This is the front half of a toddler robot's body; a rear half closes it at y = 0 with a lip 1.4 mm high, 1.05 to 2 mm inside the outer face, and four 2.3 mm screws at (±17, 21) and (±12, −22.3) in 4.8 mm noses that reach in to y −5, places being (x, z) in mm and −y forward. In it lie a 36 mm spinning ball at (0, 0), y −15.5, on 4 mm trunnions out to x ±22, with a cup screwed behind it at (21.6, −12.4) and (−21.6, 12.4); three click-spring yokes, 19.3x4x2.4, ahead of y −15.5, level at (0, 22.4), square to the shoulders at (±27.1, 11.8); a 16 mm neck post with a 20x2.9 flange under z 27.7 and a stop lug of radius 14.4; 9 mm shoulder journals at (±37, 13), rising 7°; and 10.4 mm leg necks at (±21.5, −38.7), splayed 8.5°, with 9.6x14 keys 11.4 higher. Limbs see 90 N, the neck 1 N m at ±45°, the toy 850 mm falls; 100,000 yearly.

Everything has to drop in from behind, so the shell parts at y = 0 and each neck, shoulder and leg bearing is a half bore there. The mould then forms them without slides. ABS with 2 mm walls suits the falls and 100,000 shots a year.

The ball gets a 38 mm bore, 1 mm clear all round, inside its own 2 mm collar. Half seats with 0.15 mm of radial play take its trunnions. Frames end level with them at y −15.5 and hold the three yokes in pockets 2.4 mm deep, so the cup behind the ball can also shut the springs in.

Two ribs 3.8 mm wide meet the neck's lug at a radius of 12.5 mm. At 1 N m each takes 80 N, end-on, so it is compressed and not bent.

The rear screws enter 4.8 mm bosses set 5 mm below the seam. A rebate at the rim takes the rear half's lip. Raised nuts and pipes and shallow vents on the chest are decoration.

The part in build123d (millimetres):

```python
"""Torso front."""

import functools
import math
from build123d import *

FRONT, REAR = -1, 1  # the way along y in which a shell bulges
LEFT, RIGHT = 1, -1  # the robot's own sides, along x
WALL = 2
DRAFT = 0.6
PLAY = 0.15  # on the radius of a running journal
LIP, LIP_HEIGHT = 1, 1.4  # step joint of the shells
PILOT, CLEAR, BOSS = 1.9, 2.6, 4.8  # holes and boss for a 2.3 mm thread-forming screw
WELL, TUBE = 4.9, 7.3  # the well in which its head lies, and the tube round it
TUBE_REACH = 5  # by which a rear shell's tubes reach across the seam to the front shell's bosses
FIT, LEAD_IN = 0.1, 0.4  # across a seat that doesn't move, and the chamfer at its mouth
BALL_Z, BALL_Y = 115, -15.5  # the torso's origin lies at the ball's height
NECK_Z = 146.3
SHOULDER_X, SHOULDER_Z, SHOULDER_RISE = 37, 128, 7
FOOT_X, ANKLE_Z, LEG_SPLAY = 27.3, 37.5, 8.5
NECK_D = 30.6
TORSO_ROWS = ((0, 34, 29.6, -28.6), (14, 33.6, 29.1, -28.3), (30, 32.6, 27.6, -27.4))
TORSO_ARCS, TORSO_CORNER, TORSO_EDGE = (300, -22, 450, 150), 7.5, 3.5
BACK_Y = 21.5
TORSO_CROWN = {FRONT: (27.6, 88, 98, 2.5), REAR: (BACK_Y, 0, 0, 0)}
BROW_AT, BROW_SLOPE = (-25.6, 23.8), 47  # the facet along the top of the chest
CHEST_D, CHEST_RIM_Y = 38.4, -24.4
VENT_AT, VENT_PITCH, VENT_SIZE, VENT_DEPTH = (20.3, 20.8), 3.1, (7.8, 1.9), 0.6
BOLT_AT, BOLT_FLATS, BOLT_HEAD, RELIEF = (20.2, -19.2), 7.6, 5.6, 0.7
PIPE_BEND, PIPE_WIDTH = 14, 2
BELT_Y, BELT_Z, BELT_D, BELT_LENGTH, BELT_BEADS = -22, -24.9, 5.2, 15, 6
SOCKET_D = 31.6
HIP_D, HIP_TOP_D, HIP_AT, HIP_HEIGHT = 24, 21, 39.2, 15  # along the leg, from the ankle
HIP_FLOOR = 1.5 * WALL
PELVIS_Z, PELVIS_D, PELVIS_SAG = -23.6, 27, 2.6
TORSO_SCREWS = [(s * x, z) for s in (-1, 1) for x, z in ((17, 21), (12, -22.3))]
TORSO_CEILING = 27.7  # the inner face that the neck post bears on
BALL_D = 36
BALL_GAP = 1
TRUNNION_D = 4
TRUNNION_END = 22
CUP_SCREWS = [(s * 21.6, -s * 12.4) for s in (-1, 1)]
WHEEL_D = 16
NOTCH_DEPTH = 1
NOTCH_FLANK = 42
LEAF_THICK = 1.6
LEAF_WIDTH = 4
LEAF_PRELOAD = 0.55
YOKE_THICK = 2.4
PAWL_HEIGHT = 1.2
PAWL_R = 0.8
PAWL_AT = WHEEL_D / 2 - NOTCH_DEPTH + PAWL_R / math.sin(math.radians(NOTCH_FLANK))  # its centre, seated in a notch
LEAF_AT = PAWL_AT - PAWL_R + PAWL_HEIGHT + LEAF_THICK / 2 - LEAF_PRELOAD
POST_D = 16
POST_FLANGE = (20, 2.9)
POST_LUG_R = 14.4
POST_STOP = 3.8
POST_UNDER = TORSO_CEILING - PLAY - POST_FLANGE[1]
CELL_PITCH = 11.4
BAY_Z = -5.3
BAY_SIZE, BAY_FLOOR, BAY_WALL = (50, 22.6), 8.4, 1.4
PIP_RELIEF = 1.1
DOOR_SIZE, DOOR_THICK, DOOR_SCREW_Z, DOOR_EAR, DOOR_WELL = (52.2, 26.2), 1.6, 13.4, 11, (8.4, 5.6, 3.6)
NUT_FLATS = 5
NUT_HEIGHT = 2
NUT_Y = 15.5
DOOR_Y = BACK_Y - DOOR_THICK
JOURNAL_D = 9
JOURNAL_END = -10.8
WHEEL_AT = (-12.2, -7.4)
LEG_LENGTH = 53
LEG_NECK_D = 10.4
HIP_KEY = (9.6, 14)
LEG_KEY_AT = 50.6
UP = (Align.CENTER, Align.CENTER, Align.MIN)
CUT, KEEP = Mode.SUBTRACT, Mode.INTERSECT


def slope(degrees):
    return math.tan(math.radians(degrees))


def polar(r, degrees):
    return r * math.cos(math.radians(degrees)), r * math.sin(math.radians(degrees))


def polygon(points):
    """A sketch through corners (a, b), or (a, b, radius) where one is rounded."""
    corners = [p[:2] for p in points]
    area = sum(a[0] * b[1] - a[1] * b[0] for a, b in zip(corners, corners[1:] + corners[:1]))
    with BuildSketch() as sketch:
        Polygon(*(corners if area > 0 else corners[::-1]), align=None)
        for a, b, radius in (p for p in points if len(p) > 2):
            fillet(sketch.vertices().sort_by_distance((a, b, 0))[0], radius)
    return sketch.sketch


def oblong(width, height, corner=0):
    with BuildSketch() as sketch:
        RectangleRounded(width, height, corner) if corner else Rectangle(width, height)
    return sketch.sketch


def facing(x, y, z, side):
    """The plane at a point that looks along y, toward that side."""
    return Plane((x, y, z), (1, 0, 0), (0, side, 0))


def in_seam(origin, axis, side):
    """The plane square to an axis that lies in the shells' seam."""
    return Plane(origin, (0, -side, 0), axis)


def turn(points, plane=Plane.XY, mode=Mode.ADD):
    """Revolves corners (radius, height) about the plane's normal."""
    revolve(Plane(plane.origin, plane.x_dir, -plane.y_dir) * polygon(points), Axis(plane.origin, plane.z_dir), mode=mode)


def post(plane, d, depth, mode=Mode.ADD, draft=DRAFT):
    """A round post or hole from the plane on, which widens by its draft."""
    with Locations(plane):
        Cone(d / 2, d / 2 + depth * slope(draft), depth, align=UP, mode=mode) if draft else Cylinder(d / 2, depth, align=UP, mode=mode)


def rib(plane, width, height, depth, mode=Mode.ADD, draft=DRAFT, corner=0):
    """A rib, pad or pocket from the plane on, which widens by its draft."""
    grow = depth * slope(draft)
    loft([plane * oblong(width, height, corner), plane.offset(depth) * oblong(width + 2 * grow, height + 2 * grow, corner and corner + grow)], ruled=True, mode=mode)


def shoulder_plane(hand):
    """On the socket's face, in the torso: z is the shoulder's axis, and the arm hangs toward -y."""
    out, up = polar(1, SHOULDER_RISE)
    return Plane((hand * SHOULDER_X, 0, SHOULDER_Z - BALL_Z), (0, hand, 0), (hand * out, 0, up))


def leg_plane(hand):
    """At the ankle, in the torso: z runs up the leg and x points outward."""
    up, out = polar(1, LEG_SPLAY)
    return Plane((hand * FOOT_X, 0, ANKLE_Z - BALL_Z), (hand * up, 0, out), (-hand * out, 0, up))


def spring_planes():
    """The three click springs, in the torso: z is the wheel's axis, and the yoke lies ahead, toward +y."""
    wheels = [Plane.XY.offset(POST_UNDER - 0.3), *(shoulder_plane(hand).offset(WHEEL_AT[0] + 0.2 + LEAF_WIDTH) for hand in (LEFT, RIGHT))]
    return [Plane(p.origin, Vector(0, FRONT, 0).cross(p.z_dir), p.z_dir).offset(-LEAF_WIDTH / 2) for p in wheels]


def yoke_planes():
    """At the mouths of the pockets for their yokes, looking ahead."""
    return [Plane(p.origin + (0, BALL_Y, 0), p.x_dir, (0, FRONT, 0)) for p in spring_planes()]


def key_outline(size, grow=0):
    """A rectangular key or its seat, with draft from the middle of each side."""
    a, b = (size[0] + grow) / 2, (size[1] + grow) / 2
    x, y = a - b * slope(DRAFT), b - a * slope(DRAFT)
    return polygon([(a, 0), (x, y, 0.8), (0, b), (-x, y, 0.8), (-a, 0), (-x, -y, 0.8), (0, -b), (x, -y, 0.8)])


def lead_in(plane, width, height=None):
    """Chamfers the mouth of a hole or pocket that runs on from the plane."""
    mouth = Plane(plane.offset(LEAD_IN).origin, plane.x_dir, -plane.z_dir)
    rib(mouth, width, height, LEAD_IN, CUT, 45) if height else post(mouth, width, LEAD_IN, CUT, 45)


def outline(half, top, bottom, arcs, corner, inset):
    """A shell seen from the front: four arcs with rounded corners."""
    side_r, side_z, top_r, bottom_r = arcs
    with BuildSketch() as sketch:
        Rectangle(4 * half, 4 * half)
        for centre, radius, seam in (((half - side_r, side_z), side_r, 180), ((side_r - half, side_z), side_r, 0), ((0, top - top_r), top_r, 0), ((0, bottom + bottom_r), bottom_r, 0)):
            with Locations(Location(centre, seam)):
                Circle(radius - inset, mode=KEEP)
        fillet(sketch.vertices(), corner - inset)
    return sketch.sketch


@functools.cache
def crown(depth, across, upright, apex, inset=0):
    """All that lies behind a front which is curved both ways."""
    with BuildPart() as dome:
        with BuildSketch():
            with BuildLine():
                arc = CenterArc((0, across - depth), across - inset, -140, 100)
                Polyline(arc @ 0, ((arc @ 0).X, depth), ((arc @ 1).X, depth), arc @ 1)
            make_face()
        revolve(axis=Axis((0, upright - depth, apex), (1, 0, 0)))
    return dome.part.rotate(Axis((0, upright - depth, apex), (1, 0, 0)), 180)


def pillow(rows, arcs, corner, face, edge, side, inset):
    """Half of the head or torso, from the seam to its face; with an inset, the room in it."""
    with BuildPart() as form:
        loft([Plane.XZ.offset(y) * outline(*row, arcs, corner, inset) for y, *row in rows])
        if face[1]:
            add(crown(*face, inset), mode=KEEP)
        else:
            split(bisect_by=Plane.XZ.offset(face[0] - inset), keep=Keep.BOTTOM)
        fillet(form.faces().sort_by(Axis.Y)[0].edges(), edge - inset)
        if side == REAR:
            mirror(about=Plane.XZ, mode=Mode.REPLACE)
    return form.part


def step_joint(rows, arcs, corner, side):
    """The rear shell's lip, or the front shell's rebate for it."""
    outer, inner = (WALL - LIP + 0.05, WALL) if side == REAR else (WALL - LIP - 0.05, WALL + 0.3)
    band = outline(*rows[0][1:], arcs, corner, outer) - outline(*rows[0][1:], arcs, corner, inner)
    extrude(Plane.XZ * band, LIP_HEIGHT if side == REAR else LIP_HEIGHT + 0.2, dir=(0, -1, 0), mode=Mode.ADD if side == REAR else CUT)


def screw_bosses(places, side, reach, tight):
    """Takes the front shell's bosses or the rear shell's tubes out of its room, each with a rib to the wall; tubes that stand tight to it are joined fully."""
    for x, z in places:
        seam = facing(x, 0, z, side)
        start = seam.offset(TUBE_REACH) if side == FRONT else seam
        post(start, BOSS if side == FRONT else TUBE, reach, CUT)
        rib(facing(x, start.origin.Y, z + math.copysign(5, z), side).offset(LIP_HEIGHT + 0.2), 5 if side == REAR and (x, z) in tight else 1.2, 8, reach, CUT)


def screw_holes(places, side, pilot_depth):
    """Pilot holes in the front shell's bosses; noses, clearance holes and wells on the rear shell's tubes."""
    for x, z in places:
        joint = facing(x, -TUBE_REACH, z, side)
        if side == FRONT:
            post(joint, PILOT, pilot_depth, CUT, -DRAFT)
        else:
            post(joint, BOSS, TUBE_REACH)
            post(joint, CLEAR, TUBE_REACH + WALL, CUT)
            post(joint.offset(TUBE_REACH + WALL), WELL, 30, CUT)


def cut_at_seam(side):
    split(bisect_by=facing(0, 0, 0, side), keep=Keep.TOP)


@functools.cache
def torso_form(side, inset=0):
    with BuildPart() as form:
        add(pillow(TORSO_ROWS, TORSO_ARCS, TORSO_CORNER, TORSO_CROWN[side], TORSO_EDGE, side, inset))
        if side == FRONT:
            ahead, up = polar(1, BROW_SLOPE)
            split(bisect_by=Plane((0, *BROW_AT), (1, 0, 0), (0, -ahead, up)).offset(-inset), keep=Keep.BOTTOM)
    return form.part


@functools.cache
def torso_bulges(side, inset=0):
    """Shoulder sockets, hips and the pelvis between them."""
    with BuildPart() as bulges:
        with BuildSketch(Plane.XY.offset(PELVIS_Z)):
            with BuildLine():
                belly = SagittaArc((-20, PELVIS_D / 2 - PELVIS_SAG - inset), (20, PELVIS_D / 2 - PELVIS_SAG - inset), PELVIS_SAG)
                Polyline(belly @ 0, (-20, 0), (20, 0), belly @ 1)
            make_face()
        revolve(axis=Axis((0, 0, PELVIS_Z), (1, 0, 0)))
        for hand in (LEFT, RIGHT):
            shoulder, hip = shoulder_plane(hand), leg_plane(hand).offset(HIP_AT)
            r = SOCKET_D / 2 - inset
            turn([(0, -13), (r, -13), (r, -0.4 - inset, 1), (0, 0.1 - inset)], in_seam(shoulder.origin, shoulder.z_dir, side))
            floor = inset and HIP_FLOOR
            turn([(0, floor - 0.2), (HIP_D / 2 + 0.4 - inset, floor + 0.3, 3.4 - inset), (HIP_TOP_D / 2 - inset, HIP_HEIGHT), (0, HIP_HEIGHT)], in_seam(hip.origin, hip.z_dir, side))
        cut_at_seam(side)
    return bulges.part


def door_outline(grow=0):
    with BuildSketch() as door:
        with Locations((0, BAY_Z)):
            RectangleRounded(DOOR_SIZE[0] + 2 * grow, DOOR_SIZE[1] + 2 * grow, 1.5 + grow)
        with Locations((0, DOOR_SCREW_Z - 4)):
            SlotCenterToCenter(8, DOOR_EAR + 2 * grow, rotation=90)
    return door.sketch


def torso_room(side):
    """The room in a torso shell, less its bosses, spring pockets, ball collar and cell bay."""
    reach, lower = TORSO_CROWN[side][0] + 1, [(x, z) for x, z in TORSO_SCREWS if z < 0]
    yoke = 2 * LEAF_AT + LEAF_THICK
    with BuildPart() as room:
        add(torso_form(side, WALL))
        screw_bosses(TORSO_SCREWS, side, reach, tight=lower)
        if side == FRONT:
            post(facing(0, BALL_Y, 0, side), BALL_D + 2 * (BALL_GAP + WALL), reach, CUT)
            for mouth in yoke_planes():  # frames on whose ends the click springs' yokes lie
                with BuildPart(mode=CUT):
                    rib(mouth, yoke + 2.8, LEAF_WIDTH + 3.2, reach)
                    rib(mouth, yoke - 6, LEAF_WIDTH - 0.4, reach, CUT, -DRAFT)
            for hand in (LEFT, RIGHT):
                rib(facing(hand * (POST_LUG_R - POST_STOP / 2), 0, POST_UNDER + 2, side), POST_STOP, 4, reach, CUT)  # stops the neck's lug
            for x, z in CUP_SCREWS:
                post(facing(x, BALL_Y, z, side), BOSS, reach, CUT)
                rib(Plane((0.9 * x, BALL_Y, 0.9 * z), (x, 0, z), (0, side, 0)), 3.6, 3.6, reach, CUT)
            x, z = CUP_SCREWS[0]
            rib(facing(x - 1.6, BALL_Y, z, side), 2, 3.6, reach, CUT)  # joins the upper boss to the frame beside it
        else:
            rib(facing(0, BAY_FLOOR - BAY_WALL, BAY_Z, side), BAY_SIZE[0] + 2 * BAY_WALL, BAY_SIZE[1] + 2 * BAY_WALL, reach, CUT, corner=2.2)
            for s, z in plus_ends():
                rib(facing(s * BAY_SIZE[0] / 2, BAY_FLOOR - BAY_WALL, z, side), 2 * (PIP_RELIEF + BAY_WALL), CELL_PITCH + 2 * BAY_WALL, reach, CUT, corner=1.5)
            for x, z in lower:
                rib(facing(x, BAY_FLOOR - BAY_WALL, z + TUBE / 2, side), 3.8, 2, reach, CUT)  # joins the tube to the bay
            extrude(Plane.XZ.offset(BAY_WALL - DOOR_Y) * door_outline(BAY_WALL), -3, mode=CUT)  # the door's ledge
            post(facing(0, NUT_Y - NUT_HEIGHT + 0.2, DOOR_SCREW_Z, side), NUT_FLATS + 3.6, reach, CUT)
            post(facing(0, NUT_Y, DOOR_SCREW_Z, side), DOOR_WELL[0] + 3.4, reach, CUT)
    return room.part


def torso_shell(side):
    """What both torso shells have: sockets, hips, neck, the half bearings in the seam, lip and screw holes."""
    upright, neck = in_seam((0, 0, 0), (0, 0, 1), side), NECK_Z - BALL_Z
    with BuildPart() as chambers:
        add(torso_bulges(side, WALL))
        seam = lambda y: Plane.XZ.offset(-side * y) * outline(*TORSO_ROWS[0][1:], TORSO_ARCS, TORSO_CORNER, -y * slope(DRAFT))
        loft([seam(0), seam(SOCKET_D / 2)], ruled=True, mode=CUT)
    with BuildPart() as shell:
        add(torso_form(side))
        add(torso_bulges(side))
        turn([(0, neck - 4), (NECK_D / 2, neck - 4), (NECK_D / 2, neck - 0.4, 0.5), (0, neck + 0.2)], upright)
        cut_at_seam(side)
        add(chambers.part, mode=CUT)
        add(torso_room(side), mode=CUT)
        step_joint(TORSO_ROWS, TORSO_ARCS, TORSO_CORNER, side)
        post(upright.offset(TORSO_CEILING - 1), POST_D + 2 * PLAY, 6, CUT, 0)
        rib(facing(0, -side * LIP_HEIGHT, TORSO_CEILING - 1, side), POST_FLANGE[0] + 0.6, 2, POST_FLANGE[0] / 2 + 0.3 + LIP_HEIGHT, CUT, -DRAFT)  # for the neck post's flange
        for hand in (LEFT, RIGHT):
            shoulder, leg = shoulder_plane(hand), leg_plane(hand)
            post(in_seam(shoulder.origin, shoulder.z_dir, side).offset(JOURNAL_END), JOURNAL_D + 2 * PLAY, 1 - JOURNAL_END, CUT, 0)
            post(leg.offset(HIP_AT - 1), LEG_NECK_D + FIT, 5, CUT, 0)
            extrude(leg.offset(LEG_KEY_AT - 2) * key_outline(HIP_KEY, FIT), LEG_LENGTH + 2.2 - LEG_KEY_AT, mode=CUT)  # keys the leg
        screw_holes(TORSO_SCREWS, side, 16.4)
    return shell.part


def chest_relief():
    """Two imitation nuts and the pipes from them to the belt."""
    (x, z), half = BOLT_AT, PIPE_WIDTH / 2
    with BuildSketch() as relief:
        with Locations((x, z)):
            RegularPolygon(BOLT_FLATS / 2, 6, major_radius=False, rotation=-8)
        with BuildLine():
            pipe = FilletPolyline((x - 1, z - 1), (PIPE_BEND, BELT_Z), (1, BELT_Z), radius=3)
            offset(pipe, half)
        make_face()
        mirror(about=Plane.YZ)
    return relief.sketch


def cell_heights():
    return BAY_Z - CELL_PITCH / 2, BAY_Z + CELL_PITCH / 2


def plus_ends():
    """The way along x in which each cell's pip points, and its height."""
    return list(zip((1, -1), cell_heights()))


ball, bore = facing(0, BALL_Y, 0, FRONT), BALL_D / 2 + BALL_GAP
skin, rim = Plane.XZ.offset(16), BALL_Y - CHEST_RIM_Y
bead = lambda d: polygon([(-16, BELT_Z - d / 2 - 0.1), (-16, BELT_Z + d / 2 + 0.1), (BELT_Y - d / 2, BELT_Z + d / 2, d / 2 - 0.1), (BELT_Y - d / 2, BELT_Z - d / 2, d / 2 - 0.1)])
with BuildPart() as trim:
    extrude(skin * chest_relief(), 14)
    add(torso_form(FRONT, -RELIEF), mode=KEEP)
    with BuildPart():  # slotted heads on the nuts
        with BuildSketch(skin):
            with Locations(*(Location((s * BOLT_AT[0], BOLT_AT[1]), s * 50) for s in (-1, 1))):
                Circle(BOLT_HEAD / 2)
                Rectangle(BOLT_HEAD + 1, 1, mode=CUT)
        extrude(amount=14)
        add(crown(*TORSO_CROWN[FRONT], -2 * RELIEF), mode=KEEP)
    extrude(Plane.YZ * bead(BELT_D - 0.9), BELT_LENGTH / 2 - 0.3, both=True)
    pitch = (BELT_LENGTH + 0.6) / BELT_BEADS
    for k in range(BELT_BEADS):
        extrude(Plane.YZ.offset(k * pitch - BELT_LENGTH / 2) * bead(BELT_D), pitch - 0.6)
    add(torso_form(FRONT, VENT_DEPTH), mode=CUT)
with BuildPart() as vents:
    with BuildSketch(skin):
        with Locations(*(Location((s * VENT_AT[0], VENT_AT[1]), s * 46) for s in (-1, 1))):
            with GridLocations(0, VENT_PITCH, 1, 3):
                SlotOverall(*VENT_SIZE)
    extrude(amount=14)
    add(torso_form(FRONT, VENT_DEPTH), mode=CUT)
with BuildPart() as front:
    add(torso_shell(FRONT))
    add(trim.part)
    add(vents.part, mode=CUT)
    turn([(0, -1), (bore, -1), (CHEST_D / 2, rim, 0.8), (CHEST_D / 2 + 5, rim + 2.6), (CHEST_D / 2 + 5, 20), (0, 20)], ball, CUT)
    with Locations(Plane((0, BALL_Y, 0), (0, 1, 0), (1, 0, 0))):
        Cylinder(TRUNNION_D / 2 + PLAY, 2 * TRUNNION_END, mode=CUT)
    for x, z in CUP_SCREWS:
        post(facing(x, BALL_Y, z, FRONT), PILOT, 6.6, CUT, -DRAFT)
    for mouth in yoke_planes():
        pocket = (2 * LEAF_AT + LEAF_THICK + FIT, LEAF_WIDTH + FIT)
        rib(mouth, *pocket, YOKE_THICK, CUT, 0)
        lead_in(mouth, *pocket)

result = front.part
```
